- Purpose: clamps the outer ring of a robot joint's output bearing and holds the shaft seal. It is visible as a dark ring.
- Datum: the front face of that outer ring, on the joint's axis.
- Bearing: crossed roller, 50 x 66 x 8. Its outer ring stands 2.0 proud of the sleeve that holds it.
- Sleeve: 88 across, with twelve 4.5 mm holes on a 75 circle for long M4 screws (heads 7 across, 4 high), which also hold the gear behind.
- Seal: 55 x 63 x 5, on a 55 mm shaft.
- A turning part surrounds the cap with a recess 90 across; its floor is 8.5 in front of the datum.
- Load: up to 130 N m of overturning moment.
- 120 a year, dry indoor use.

All the functional faces are round and coaxial, so this is a turned ring in 6061, cut from tube.

The clamping has to land on the bearing, not on the sleeve. The recess over the ring is therefore 1.85 deep against 2.0 of proud ring, and 0.15 stays open under the cap. Its bore of 66.04 centres the cap on the ring. In front of it a 63 mm bore takes the seal, flush with the face.

The overturning moment adds 2 × 130 / (12 × 0.0375) = 580 N to the worst screw. Counterbores 6.5 deep leave 2.85 mm under the heads and sink them 2.5 below the face. The cap is 87.9 across and ends 7.5 in front of the datum, so it runs 1.0 clear of the turning part.

The part in build123d (millimetres):

```python
"""Large bearing cap."""

from dataclasses import dataclass
from functools import cache
from math import cos, radians, sin
from build123d import *

NIP = 0.15


@dataclass(frozen=True)
class Drive:
    name: str
    ratio: int
    face: float  # of the output flange
    cap_top: float
    body_d: float
    seal: tuple  # bore, outside, width, as for all bearings
    cross: tuple
    bearing: tuple
    rim: tuple  # the front rotor bearing's flange: across, thick
    idler: tuple
    link_holes: tuple  # circle, count
    dowels: tuple  # their circles in the link and in the flexspline
    nut: tuple  # thickness, pitch
    flex: tuple  # outside, length to the circular spline
    boss: tuple  # outside, bore, thickness
    flex_holes: tuple  # circle, count, thread, screw length
    spline: tuple  # outside, width
    spline_holes: tuple
    web: float
    shaft: tuple  # ends, bore
    rod: tuple  # outside, ends, bore
    motor: tuple  # stator, rotor, rotor's bore
    cup: tuple  # outside, bore, floor, length of the cable way
    cup_holes: tuple  # circle, thread, tapped depth
    brake: tuple  # outside, screw circle
    rows: int = 1  # of output bearings
    spline_grip: float = 7.5  # how far the spline screws reach into the housing

    cross_top = property(lambda g: g.cap_top - g.seal[2] - 2.5)
    cross_low = property(lambda g: g.cross_top - g.rows * g.cross[2])
    cap_low = property(lambda g: g.cross_top - 2)
    flex_top = property(lambda g: g.cross_low - g.nut[0])
    spigot_low = property(lambda g: g.flex_top - g.boss[2] + 0.5)
    spline_top = property(lambda g: g.flex_top - g.flex[1])
    spline_low = property(lambda g: g.spline_top - g.spline[1])
    spline_seat = property(lambda g: g.spline_low - g.spline_grip + g.spline_holes[3])
    spline_tap = property(lambda g: g.spline_grip + 1.1)
    hub_top = property(lambda g: g.spline_top + OLDHAM_L)
    web_low = property(lambda g: g.spline_low - g.web)
    web_top = property(lambda g: g.web_low + g.bearing[2] + 1)
    stator_top = property(lambda g: g.web_low - 0.5)
    cup_top = property(lambda g: g.stator_top - STATOR_L - 0.5)
    cup_floor = property(lambda g: g.cup_top - g.cup[2])
    cup_lip = property(lambda g: g.cup_floor + 1)
    rear_bearing = property(lambda g: g.cup_lip + WAVE_GAP)
    brake_low = property(lambda g: g.cup_floor - BRAKE_L)
    disc_low = property(lambda g: g.brake_low - 0.5 - DISC_T)
    shaft_low = property(lambda g: g.disc_low - SHAFT_NUT_T - 0.3)
    encoder_low = property(lambda g: g.brake_low - ENCODER_L)


LARGE = Drive("Large", ratio=100, face=58, cap_top=54, body_d=88, seal=(55, 63, 5), cross=(50, 66, 8), bearing=(17, 26, 5), rim=(28, 1), idler=(65, 80, 7),
              link_holes=(42, 8), dowels=(42, 32), nut=(4.5, 1), flex=(63, 24), boss=(40, 20, 4), flex_holes=(30, 8, 6, 16), spline=(85, 10),
              spline_holes=(75, 12, 4, 55), web=7, shaft=(15, 11), rod=(10, 9.5, 8), motor=(70, 42, 30), cup=(74, 61, 4, 11), cup_holes=(84, 4, 7.2),
              brake=(50, 43))  # strain wave size 25
STATOR_L = 22
BRAKE_L = 15
ENCODER_L = 6.3
DISC_T = 1.5
WAVE_GAP = 0.7
OLDHAM_L = 6
SHAFT_NUT_T = 2
CLEAR = {2: 2.4, 2.5: 2.9, 3: 3.4, 4: 4.5, 5: 5.5, 6: 6.6, 8: 9}
COUNTERBORE = {3: 6, 4: 7.5, 5: 9.5, 6: 11, 8: 14}


def polar(r, angle, at=(0, 0)):
    return at[0] + r * cos(radians(angle)), at[1] + r * sin(radians(angle))


def circle_of(d, count, first=0):
    return [polar(d / 2, first + 360 * k / count) for k in range(count)]


def half_section(profile):
    """Half of a turned piece, from corners (diameter, z). A third number breaks that corner: a chamfer, or a radius if negative."""
    with BuildSketch(Plane.XZ) as section:
        Polygon(*[(p[0] / 2, p[1]) for p in profile], align=None)
        for d, z, edge in (p for p in profile if len(p) == 3):
            corner = section.vertices().sort_by_distance((d / 2, z, 0))[0]
            chamfer(corner, edge) if edge > 0 else fillet(corner, -edge)
    return section.sketch


def turned(profile):
    with BuildPart() as piece:
        revolve(half_section(profile), Axis.Z)
    return piece.part


def cut(profile):
    add(turned(profile), mode=Mode.SUBTRACT)


def counterbore(d, seat, depth):
    cut([(0, 1), (COUNTERBORE[d], 1), (COUNTERBORE[d], -seat), (CLEAR[d], -seat), (CLEAR[d], -depth), (0, -depth)])


def level(z, points, down=False):
    """Places on the face at z; down, if that face looks down."""
    return Locations(*[Location((x, y, z), (180 if down else 0, 0, 0)) for x, y in points])


def spline_holes(g):
    return circle_of(*g.spline_holes[:2], 180 / g.spline_holes[1])


def bearing_cap_profile(g):
    seal_low, lip = g.cap_top - g.seal[2], g.cross[1] - 3
    return [(g.seal[1], g.cap_top, 0.3), (g.body_d - 0.1, g.cap_top, 0.3), (g.body_d - 0.1, g.cap_low + NIP, 0.3), (g.cross[1] + 0.04, g.cap_low + NIP, 0.3),
            (g.cross[1] + 0.04, g.cross_top), (lip, g.cross_top), (lip, seal_low), (g.seal[1], seal_low)]


@cache
def make_bearing_cap(g):
    """Clamps the outer ring of the output bearing and holds the seal: the dark ring within the turning part's recess.
    The datum, that outer ring's front face, is at z = cross_top, here 46.5; the front looks up."""
    with BuildPart() as cap:
        revolve(half_section(bearing_cap_profile(g)), Axis.Z)
        with level(g.cap_top, spline_holes(g)):
            counterbore(g.spline_holes[2], g.cap_top - g.spline_seat, g.cap_top - g.cap_low)
    return cap.part


result = make_bearing_cap(LARGE)
```
